This part lets a thumb free the socket from a ratchet's drive square.

- It slides in the drive gear. Heights are from the head's mid-plane, up toward the thumb.
- Gear bores: 6.8 mm from the top face at 6.5 down to a step at 3.0; 4.6 mm down to −5; then 2.8 mm through to the square's end at −15.7.
- A coil spring, 4.3 mm outside and 3.3 mm inside, stands on the floor at −5. It lifts the part with 5.7 N at rest and 8.5 N pressed.
- A 3 mm ball at −12.2 moves only sideways. Its centre is 2.35 mm from the axis at rest, where a ring pressed into the square stops it, and must fall to 1.65 mm after a 1.5 mm press.
- The ball is the only thing that can keep the part in.
- Nothing may pass the square's end. Top at most 11 mm above mid-plane.
- Oily hands, wet tools; 50,000 a year.

The ball must move 0.7 mm for 1.5 mm of press, which sets a 25° ramp. At rest the 5.7 N spring pushes the ball out with 5.7 / tan 25° = 12 N.

The ramp is a groove of the ball's own 1.5 mm radius, cut in one side of a 2.7 mm stem. It rises toward the tip and runs out before reaching it. The ball thus stops the pin's rise, keeps it in the gear and keys it against turning.

The button is 6.6 mm across and 4 mm high, with a 0.6 mm rounded rim for the thumb. It stands 2 mm above the face and meets the gear's step after 1.5 mm. The 18.7 mm stem is then flush with the square's end. A 0.3 mm radius joins stem and button.

Button and stem are cold formed from one 4 mm wire of 16MnCr5: the stem is extruded down to 2.7 mm, and the button is headed from the 11 mm of wire left above it. Wire of the stem's own 2.7 mm would need 24 mm for the button, nearly nine diameters, and would buckle. The ramp is milled, then case hardened against the ball's wear, and the pin is chromed.

The part in OpenSCAD (millimetres):

```openscad
// Release pin. z = 0 is the button's underside, 4.5 mm above the head's mid-plane at rest; z runs up toward the thumb.

$fn = 96;

BALL_D = 3;
SQUARE = 6.3;
SQUARE_L = 7.5;
SHOULDER_Z = -8.2;
SQUARE_Z = SHOULDER_Z - SQUARE_L;
SOCKET_BALL_Z = SHOULDER_Z - 4;
BALL_PROUD = 0.7;
BALL_SINK = 0.7;
BALL_OUT = (SQUARE - BALL_D) / 2 + BALL_PROUD;
BUTTON_D = 6.6;
BUTTON_H = 4;
BUTTON_ROUND = 0.6;
BUTTON_Z = 4.5;
BUTTON_TRAVEL = 1.5;
PIN_D = 2.7;
PIN_ROOT = 0.3;
PIN_TIP = SQUARE_Z + BUTTON_TRAVEL - BUTTON_Z;  // flush with the square's end when pressed

// The centre of the socket ball on the release pin: sunk, and at rest.
rest = [BALL_OUT, 0, SOCKET_BALL_Z - BUTTON_Z];
sunk = rest + [-BALL_SINK, 0, BUTTON_TRAVEL];

function arc(centre, r, from, to) =
    let (n = $fn / 4)
    [for (i = [0 : n]) let (a = from + (to - from) * i / n) centre + r * [cos(a), sin(a)]];

module pin() {
    rotate_extrude()
        polygon(concat(
            [[0, PIN_TIP], [PIN_D / 2, PIN_TIP]],
            arc([PIN_D / 2 + PIN_ROOT, -PIN_ROOT], PIN_ROOT, 180, 90),
            [[BUTTON_D / 2, 0]],
            arc([BUTTON_D / 2 - BUTTON_ROUND, BUTTON_H - BUTTON_ROUND], BUTTON_ROUND, 0, 90),
            [[0, BUTTON_H]]
        ));
}

// The ramp runs out short of the tip, so that the ball keys the pin and keeps it in
module groove() {
    slope = rest - sunk;
    run = 2 * norm(slope);
    r = BALL_D / 2;
    translate(sunk)
        rotate([0, atan2(slope[0], slope[2]), 0])
            rotate_extrude()
                polygon(concat(
                    arc([0, 0], r, -90, 0),
                    [[r, run], [0, run]]
                ));
}

difference() {
    pin();
    groove();
}
```
